This body holds a pump's two control spools, upright, adjusters on top. Heights are from the pump's axis.

The pump's side pad has M6 holes at ±16 mm along the shaft and ±20 mm in height. On its centreline open outlet oil at -12, the control line at 0 and the case at +20. O-rings 5 x 1.5 seal these.

Both spools are 5.98 mm and lift 2 mm. From the metering land's middle, further lands lie at -20.5 to -17.5, 13.5 to 16.5 and 25 to 31 mm. At rest the metering land stands 1 mm below its port. The pressure spool overrides the flow spool. M8 plugs close the bores below.

Spring housings screw in above: M24 x 1.5 with a 27 mm hexagon, and M18 x 1.5 with 21 mm. Load signal, M14 x 1.5, acts on the flow spool's spring side.

Peaks reach 315 bar. Stay within 70 mm of the pad. 3,000 a year.

Full pressure and fine bores call for sound iron, so the body is sand cast in GJS-600, drilled, reamed and honed. The 6 mm bores run in a web 20 mm thick, which leaves 7 mm of wall each side.

The bores stand 17 and 47 mm from the pad. The 30 mm between them lets the two hexagons clear each other, as their corners need 27.7.

The spools work in series. The pressure spool meters at 0 and the flow spool at +10. A way at +10 links them, so at rest the control line vents through both to the case. Either spool can feed it, and the pressure spool has the last word.

The ways to the pad are 4.5 mm and drilled from its face, so they need no plugs; the pad itself closes the link's mouth. One drilling, slanted by 10 degrees, brings outlet oil to both spools. A 4 mm hole drains the pressure spring's room to the case way.

The signal port is tapped on both sides, so the builder can choose.

The model, in build123d:

```python
"""Valve body."""

from math import cos, radians, sin, sqrt, tan
from build123d import *

DRAFT, STOCK = 1.5, 2.5  # of the castings
VALVE_SCREWS = [(x, z) for x in (-16, 16) for z in (-20, 20)]
LUG_R = 7
LUG_H = 22
WEB_HALF, RIB_HALF, VALVE_DEPTH, VALVE_TOP = 10, 6, 59.5, 73
FEED_Z, CONTROL_Z, LINK_Z, TANK_Z, WAY_D, WAY_SEAT = -12, 0, 10, 20, 4.5, (8, 1.15)
FEED_SLANT, ROOM_DRAIN_D, ROOM_DRAIN_Y = 10, 4, -25.5  # the pressure spring's room drains into the tank way
SIGNAL_Y, SIGNAL_Z, SIGNAL_M, SIGNAL_THREAD, SIGNAL_BOSS_D, SIGNAL_HALF = -44, 50, 14, 19, 25, 22  # ISO 9974, M14 x 1.5
SPOOL_BORE = 6
SPOOL_NECK_D = 4
SPOOL_STEM = 23.5
SPOOL_BALL = 33
METER = WAY_D / 2 + 0.1
METER_GAP = 0.75
UNDERLAP = 1
SPOOL_LANDS = [(-20.5, -17.5), (-METER, -METER_GAP), (METER_GAP, METER), (13.5, 16.5), (25, 31)]
SEAT_T = 2.5
SEAT_CONE_D = 5
PLUG_M = 8
PLUG_SEAT_D = 14
FINE = 1.5  # pitch of the signal port and spring housing threads


class Pressure:
    """The stage that limits the pressure: 40 to 280 bar, 52 bar a turn; it stands at 280. Its housing is tightened to 60 N m."""
    y, meter, barrel_d, barrel_z = -17, CONTROL_Z, 31, 22
    m, hexagon, head, bore, skirt_d, seat_d = 24, 27, 21, 17.5, 22, 21
    wire, spring_d, coils, free, fitted = 3.4, 17, 5.5, 45.9, 39
    turns = (0, 4.5)  # of the screw, outward


class Flow:
    """The stage that holds the load-sensing margin: 10 to 24 bar, 3 bar a turn; it stands at 16. Its housing is tightened to 45 N m.
    It is set at standby, with the signal port vented, so that the spring room is free of pressure while cap and nut are slack."""
    y, meter, barrel_d, barrel_z = -47, LINK_Z, 28, 32
    m, hexagon, head, bore, skirt_d, seat_d = 18, 21, 9, 11, 15.6, 15
    wire, spring_d, coils, free, fitted = 1.2, 9.5, 6.5, 28, 21
    turns = (-2.5, 2)


STAGES = (Pressure, Flow)
for s in STAGES:
    s.rest = s.meter - UNDERLAP
    s.end = s.rest - SPOOL_STEM - PLUG_M
    s.seat = s.rest + SPOOL_BALL + SPOOL_NECK_D / sqrt(2) - SEAT_CONE_D / 2
    s.floor = s.rest + SPOOL_LANDS[-1][1]
    s.follower = s.seat + SEAT_T + s.fitted
    s.top = VALVE_TOP + s.head
BORE_MOUTH_D, BORE_MOUTH = 8, 0.2  # lead-ins of the spool bores


def polar(r, angle):
    return r * cos(radians(angle)), r * sin(radians(angle))


def outline(quarter, corner):
    """A quarter outline mirrored both ways, with round corners."""
    half = quarter + [(-u, v) for u, v in quarter[::-1]]
    with BuildSketch() as sketch:
        Polygon(*half, *[(u, -v) for u, v in half[::-1] if v], align=None)
        fillet([v for v in sketch.vertices() if abs(v.Y) > 1], corner)
    return sketch.sketch


def half_section(*runs):
    """A lathe section through points (diameter, z); a third number is the radius of the arc that leads there."""
    points = [p for run in runs for p in run]
    with BuildSketch(Plane.XZ) as sketch:
        with BuildLine():
            for a, b in zip(points, points[1:] + points[:1]):
                ends = (a[0] / 2, a[1]), (b[0] / 2, b[1])
                RadiusArc(*ends, -b[2]) if len(b) > 2 else Line(*ends)
        make_face()
    return sketch.sketch


def solid_section(profile):
    return half_section([(0, profile[0][1])] * (profile[0][0] > 0), profile, [(0, profile[-1][1])] * (profile[-1][0] > 0))


def drilled(d, depth):
    """A blind hole with the drill's point, down from z = 0."""
    return Solid.revolve(solid_section([(0, -depth - 0.18 * d), (d, -depth), (d, 0)]).face(), 360, Axis.Z)


def tapped(m, pitch, thread, depth):
    return drilled(m - pitch, depth) + Solid.make_cylinder(m / 2, thread, Plane.XY.offset(-thread))


def facing(origin, normal):
    return Plane(origin, z_dir=normal).location


def draft_face(origin, normal, pull):
    """Trims the piece in hand to a face that falls away from the parting on both sides."""
    for k in (1, -1):
        split(bisect_by=Plane(origin, z_dir=Vector(normal) + Vector(pull) * k * tan(radians(DRAFT))), keep=Keep.BOTTOM)


def spot_face(d):
    return Solid.make_cylinder(d / 2, 3)


def valve_casting():
    up, pull, top = (Align.CENTER, Align.CENTER, Align.MIN), (1, 0, 0), VALVE_TOP + 2 * STOCK
    with BuildPart() as body:
        with BuildSketch(Plane.XY.offset(Flow.end - 3)) as web:
            flank = [(RIB_HALF, 0.2 - VALVE_DEPTH), (WEB_HALF, 4 - VALVE_DEPTH), (WEB_HALF, -12)]
            Polygon(*[(-x, y) for x, y in flank[::-1]], (0, -VALVE_DEPTH), *flank, align=None)
            fillet([v for v in web.vertices() if v.Y < -12 and abs(v.X) > 1], 3)
        extrude(amount=Flow.barrel_z + 11 - Flow.end)
        draft_face((0, 0, Flow.end - 1.8), (0, 0, -1), pull)
        with Locations((0, (Pressure.y + Flow.y) / 2, Flow.barrel_z)):
            Box(2 * WEB_HALF, Pressure.y - Flow.y, top - Flow.barrel_z, align=up)
        with Locations((0, Pressure.y, Pressure.end - 2)):
            Cylinder(WEB_HALF - 0.5, Flow.end - Pressure.end + 2, align=up)
        for s in STAGES:
            barrel = solid_section([(16, s.barrel_z), (s.barrel_d, s.barrel_z + 6), (s.barrel_d, top)])
            revolve(Pos(0, s.y) * barrel, Axis((0, s.y, 0), (0, 0, 1)))
        with BuildPart(mode=Mode.PRIVATE) as foot:
            with BuildSketch(Plane.XZ.offset(-STOCK)):
                x, z = VALVE_SCREWS[-1]
                add(outline([(x - 3, 0), (x - 3, z - 12), (x + LUG_R, z - 4), (x + LUG_R, z + LUG_R - 0.5), (3, z + LUG_R)], 5))
            extrude(amount=LUG_H + STOCK + 3)
            draft_face((0, -LUG_H - 2.2, 0), (0, -1, 0), pull)
        add(foot)
        for y, d, reach in ((SIGNAL_Y, SIGNAL_BOSS_D, SIGNAL_HALF + 2), (-11, 18, SIGNAL_HALF - 1)):
            with BuildSketch(Plane.YZ), Locations((y, SIGNAL_Z)):
                Circle(d / 2)
            extrude(amount=reach, both=True, taper=DRAFT)
            fillet([e for e in body.edges() if abs(abs(e.center().X) - reach) < 0.01 and e.center().Z > Flow.barrel_z], 1.5)
        for origin, normal in (((0, STOCK - 0.1, 0), (0, 1, 0)), ((0, 0, VALVE_TOP + STOCK), (0, 0, 1)), ((0, 0, Pressure.end - 1.8), (0, 0, -1))):
            draft_face(origin, normal, pull)
    return body.part


PORT_NECK, NECK_SEAT, LEAD_IN = 2.8, 0.5, 0.4  # an O-ring in the neck of the thread
VALVE_WAYS = [*[(s.meter, 5 - s.y) for s in STAGES], (TANK_Z, -Flow.y)]  # metered ways cross the bore, and balance the spool
FEED_L, WAY_MOUTHS = -Flow.y / cos(radians(FEED_SLANT)), (FEED_Z, CONTROL_Z, LINK_Z, TANK_Z)
for s in STAGES:
    s.spring = (s.wire, s.spring_d, s.coils, s.free, s.fitted)

with BuildPart() as body:
    add(valve_casting())
    with Locations((0, 0, VALVE_TOP)):  # foot and top are faced
        Box(100, 100, 150, align=(Align.CENTER, Align.MAX, Align.MAX), mode=Mode.INTERSECT)
    for s in STAGES:
        with Locations((0, s.y, VALVE_TOP)):
            CounterBoreHole((s.m - FINE) / 2, s.m / 2, 16, VALVE_TOP - s.floor)
            CounterBoreHole(SPOOL_BORE / 2, (s.m + NECK_SEAT) / 2, PORT_NECK)
            CounterSinkHole(s.m / 2, (s.m + NECK_SEAT) / 2 + LEAD_IN, PORT_NECK, 90)
            add(drilled(BORE_MOUTH_D, VALVE_TOP - s.floor + BORE_MOUTH), mode=Mode.SUBTRACT)
        with Locations(facing((0, s.y, s.end), (0, 0, -1))):
            add([spot_face(PLUG_SEAT_D), tapped(PLUG_M, 1, 9.5, 11)], mode=Mode.SUBTRACT)
    for z, depth in VALVE_WAYS:
        with Locations(facing((0, 0, z), (0, 1, 0))):
            add(drilled(WAY_D, depth), mode=Mode.SUBTRACT)
    with Locations(facing((0, 0, FEED_Z), (0, *polar(1, -FEED_SLANT)))):
        add(drilled(WAY_D, FEED_L), mode=Mode.SUBTRACT)
    with Locations([facing((0, 0, z), (0, 1, 0)) for z in WAY_MOUTHS]):
        Hole(WAY_SEAT[0] / 2, WAY_SEAT[1])
    with Locations((0, ROOM_DRAIN_Y, Pressure.floor)):
        add(drilled(ROOM_DRAIN_D, Pressure.floor - TANK_Z), mode=Mode.SUBTRACT)
    with Locations([facing((x, -LUG_H, z), (0, -1, 0)) for x, z in VALVE_SCREWS]):
        add(spot_face(11), mode=Mode.SUBTRACT)
        Hole(3.3, LUG_H)
    with Locations([facing((k * SIGNAL_HALF, SIGNAL_Y, SIGNAL_Z), (k, 0, 0)) for k in (1, -1)]):
        add([spot_face(SIGNAL_BOSS_D + 1), tapped(SIGNAL_M, FINE, SIGNAL_THREAD, SIGNAL_HALF)], mode=Mode.SUBTRACT)

result = body.part
```
